The screen head of a robot hangs on this one part. Datum: the centre of the screen, which leans back 30 degrees from upright.

Measured level and plumb from there: the mast is a box, 82 mm wide inside, whose rear wall has its inner face 38.5 mm behind the datum. Its round corners, with a screw channel in each, leave 56 mm of that wall flat. It has holes for M5 screws from behind, at ±16 mm, 66 and 101 mm down.

Measured along and square to the screen: the head's plastic back rests on a plane 45 mm deep, with M4 screws from behind at ±38 mm, 88 up and 66 down. Its opening for the mast is 58 mm wide. A small computer with four M3 standoffs, 88 x 70 mm apart and centred 62 up, needs a place on the same plane, facing the screen.

Someone may push or pull with 200 N at the screen's upper edge, 123 mm up the screen from its centre. 1,000 a year.

Two planes 30 degrees apart mean one bend. The part is laser cut from 5 mm S235, bent once, tapped in a jig and zinc plated.

The load acts 172 mm above the upper mast screws: 34.5 N m. There the 52 mm leg has 42 mm left beside two M5 threads, which gives 197 MPa. At 4 mm it would be about 310 and yield.

The bend lies square behind the screen's centre, yet the lower head screws sit 66 mm below it. So the flat plate, 104 mm wide, sends an arm down on each side of the leg, past the bend. The screws then stand 154 mm apart, which keeps their pull on the plastic low. A gap of 5 mm parts leg and arms, ending in a round relief. The bend therefore needs a tool about as short as the leg is wide.

The computer's standoffs are pressed into four 4.2 mm holes above the bend.

The model, in OpenSCAD:

```openscad
// Head bracket.
//
// The origin is the centre of the screen; x runs across, y up the screen and z out of it.
// HEAD_AT and the mast's places are measured in the robot instead: x toward its rear, z up from the floor.

$fn = 96;
eps = 0.01;

SIDES = [-1, 1];  // left, right
STANDOFF_D = 4.2;
MAST_X = -391;
MAST = [52, 88];
MAST_WALL = 3;
MAST_SCREWS = [for (z = [1065, 1100], s = SIDES) [s * 16, z]];
HEAD_AT = [-406.5, 0, 1166];
LEAN = 30;
BRACKET_T = 5;
BRACKET_DEPTH = 45;
BRACKET_TOP = 112;
BRACKET_LEG = 90;
BRACKET_WIDTHS = [52, 104];
BRACKET_WING = 14;  // where the two arms beside the leg begin and end
BRACKET_FOOT = -76;
BRACKET_SCREWS = [for (a = SIDES, y = [-66, 88]) [a * 38, y]];
TABLET_Y = 62;
TABLET_HOLES = [88, 70];
MAST_BACK = MAST_X + MAST[0] / 2;

function grid(spacing, at = [0, 0]) =
    [for (a = SIDES, b = SIDES) [at[0] + a * spacing[0] / 2, at[1] + b * spacing[1] / 2]];

function arc(centre, r, from, to, steps = 8) =
    [for (i = [0 : steps]) let (a = from + (to - from) * i / steps) centre + r * [cos(a), sin(a)]];

module holes(points, d) {
    for (p = points) translate(p) circle(d = d);
}

// A strip bent to the lean of the mast; the inside radius is one thickness.
// Its profile is in the head's y and z: its top, the bend, and the foot of the leg in the mast.
module folded() {
    knee = (MAST_BACK - MAST_WALL - HEAD_AT[0] - BRACKET_DEPTH * cos(LEAN)) / sin(LEAN);
    foot = [knee - BRACKET_LEG * cos(LEAN), -BRACKET_DEPTH - BRACKET_LEG * sin(LEAN)];
    bend = [knee + BRACKET_T * tan(LEAN / 2), -BRACKET_DEPTH - BRACKET_T];

    rotate([90, 0, 90])
        linear_extrude(BRACKET_WIDTHS[0], center = true)
            polygon(concat(
                [[BRACKET_TOP, -BRACKET_DEPTH]],
                arc(bend, BRACKET_T, 90, 90 + LEAN),
                [foot, foot + BRACKET_T * [-sin(LEAN), cos(LEAN)]],
                arc(bend, 2 * BRACKET_T, 90 + LEAN, 90),
                [[BRACKET_TOP, BRACKET_T - BRACKET_DEPTH]]
            ));
}

// The head bracket's flat part. An arm reaches down on each side of the leg, past the bend, and carries the lower half of the head.
module bracket_plate() {
    narrow = BRACKET_WIDTHS[0];
    wide = BRACKET_WIDTHS[1];
    gap = narrow / 2 + BRACKET_T;

    difference() {
        offset(r = 6) offset(delta = -6)
            difference() {
                translate([-wide / 2, BRACKET_FOOT])
                    square([wide, BRACKET_TOP - BRACKET_FOOT]);
                translate([-gap, BRACKET_FOOT - eps])
                    square([2 * gap, BRACKET_WING - BRACKET_FOOT + eps]);
            }
        holes([for (side = SIDES) [side * (narrow + BRACKET_T) / 2, BRACKET_WING]], BRACKET_T);
        holes(BRACKET_SCREWS, 4);
        holes(grid(TABLET_HOLES, [0, TABLET_Y]), STANDOFF_D);
    }
}

difference() {
    union() {
        folded();
        translate([0, 0, -BRACKET_DEPTH])
            linear_extrude(BRACKET_T) bracket_plate();
    }
    // screws through the mast's back into the leg
    rotate([LEAN, 0, 0])
        for (p = MAST_SCREWS)
            translate([-p[0], p[1] - HEAD_AT[2], HEAD_AT[0] - MAST_BACK])
                cylinder(r = 2.5, h = 12);
}
```
